Design the tie between the front and rear arm on one side of a quadcopter.

- It keeps the arms from swinging at their roots when a motor is knocked sideways. Pull along the tie: 121 N.
- It lies on the arms' flat tops. Datum: midway between the arms, level with the inner screws; x along the tie, y away from the body.
- M3 screws come up through the 8 mm arms at (±106.9, 0) and (±112.2, 6.0). They must tighten from below, with nothing held above.
- Each arm crosses at 48.5 degrees to the tie. Three motor leads lie along its middle; their near edge runs parallel to the screw row, 6.1 mm beyond it.
- Propellers sweep more than 30 mm above the arms.
- Outdoors, dry. 4,000 a year.

A flat strip does this job. It is routed from 3 mm carbon-epoxy sheet with most fibres lengthwise; no other sheet may be flown.

The middle is 7.7 mm wide, so the pull gives 121 / (7.7 x 3) = 5 MPa. The strip widens toward its ends, where the screws need the room, and has one window near each end.

Tightening from below calls for captive nuts: four M3 press nuts in 4.2 mm holes. Such a nut needs 4.8 mm from its centre to any edge. A strip with a straight inner edge would leave the inner nut only 3.4 mm, so each end has a small ear that brings this to 5 mm.

The ends are cut parallel to the arms, 5 mm beyond the screw row. That leaves 1.1 mm to the motor leads, which can lie flat on the arm. Both ends are alike, so one shape fits either side of the aircraft.

The part in FreeCAD (millimetres):

```python
"""Side brace.

x runs along it and y away from the body. y = 0 is the straight inner edge, so the inner screws lie at y = 3.4; z = 0 lies on the arms.
from_arm and arm_line count from the aircraft's centre, with x to its left and y to its tail; u runs along the arm from the motor's axis, v across it from its middle.
"""

import math
import FreeCAD as App
import Part
from FreeCAD import Vector

BRACE_T = 3
PRESS_NUT_HOLE = 4.2
DIAGONAL, MOTOR_BEARING = 570, 42
MOTOR_X, MOTOR_Y = DIAGONAL / 2 * math.cos(math.radians(MOTOR_BEARING)), DIAGONAL / 2 * math.sin(math.radians(MOTOR_BEARING))
ROOT_BOLT = (28, 28)
ARM_ANGLE = math.degrees(math.atan2(MOTOR_Y - ROOT_BOLT[1], MOTOR_X - ROOT_BOLT[0]))
BRACE_BOLTS_U = (-114, -106)
BRACE_BOLT_V = 11
NUT_EDGE, EAR_FLAT, EAR_RAMP = 5, 3, 6  # an M3 press nut needs 4.8 from its centre to any edge, so each brace end has an ear
BRACE_END_V = BRACE_BOLT_V - NUT_EDGE
SIDE_BRACE = (130.3, 138, 58, (114, 145), [(82, 134.2, 1.3), (101, 134, 1.3), (103.5, 139.3, 1.3), (82, 137, 1.3)])


def from_arm(u, v):
    """A place on the +x +y arm as (x, y)."""
    c, s = math.cos(math.radians(ARM_ANGLE)), math.sin(math.radians(ARM_ANGLE))
    return MOTOR_X + u * c - v * s, MOTOR_Y + u * s + v * c


def arm_line(v, axis, at):
    """Where the line v of the +x +y arm crosses x = at (axis 0) or y = at (axis 1), as (x, y)."""
    a, b = from_arm(0, v), from_arm(1, v)
    return from_arm((at - a[axis]) / (b[axis] - a[axis]), v)


def pair(x, y):
    return [(x, y), (-x, y)]


def both_sides(half):
    """A whole outline from its +x half."""
    return half + [(-x, y, r) for x, y, r in reversed(half)]


def rounded(corners):
    """A polygon whose corners (x, y, radius) are rounded."""
    points, bends = [Vector(x, y, 0) for x, y, _ in corners], []
    for before, corner, after, (_, _, r) in zip(points[-1:] + points, points, points[1:] + points[:1], corners):
        back, on = (before - corner).normalize(), (after - corner).normalize()
        half = back.getAngle(on) / 2
        reach = r / math.tan(half)
        middle = (back + on).normalize() * (r / math.sin(half) - r)
        bends.append([corner + back * reach, corner + middle, corner + on * reach])
    edges = []
    for bend, following in zip(bends, bends[1:] + bends[:1]):
        edges.append(Part.Arc(*bend).toShape())
        edges.append(Part.LineSegment(bend[-1], following[0]).toShape())
    return Part.Face(Part.Wire(edges))


def brace(inner, outer, flare, corner, window):
    """A brace along x that joins a front arm to a rear one."""
    bolts = [from_arm(u, -BRACE_BOLT_V)[::-1] for u in BRACE_BOLTS_U]
    ear, ear_edge = bolts[0][0] - EAR_FLAT, bolts[0][1] - NUT_EDGE
    inside, tip = (arm_line(-BRACE_END_V, 0, at)[::-1] for at in (ear_edge, corner[1] - 1))
    half = [(a, b - inner, r) for a, b, r in ((ear - EAR_RAMP, inner, 6), (ear, ear_edge, 6), (*inside, 3), (*tip, 2), (*corner, 4), (flare, outer, 20))]
    up = Vector(0, 0, BRACE_T)
    strip = rounded(both_sides(half)).extrude(up)
    cuts = [rounded([(end * a, b - inner, r) for a, b, r in window]).extrude(up) for end in (1, -1)]
    for a, b in bolts:
        for x, y in pair(a, b - inner):
            cuts.append(Part.makeCylinder(PRESS_NUT_HOLE / 2, BRACE_T + 2, Vector(x, y, -1)))
    return strip.cut(cuts)


result = brace(*SIDE_BRACE)
Part.show(result)
```
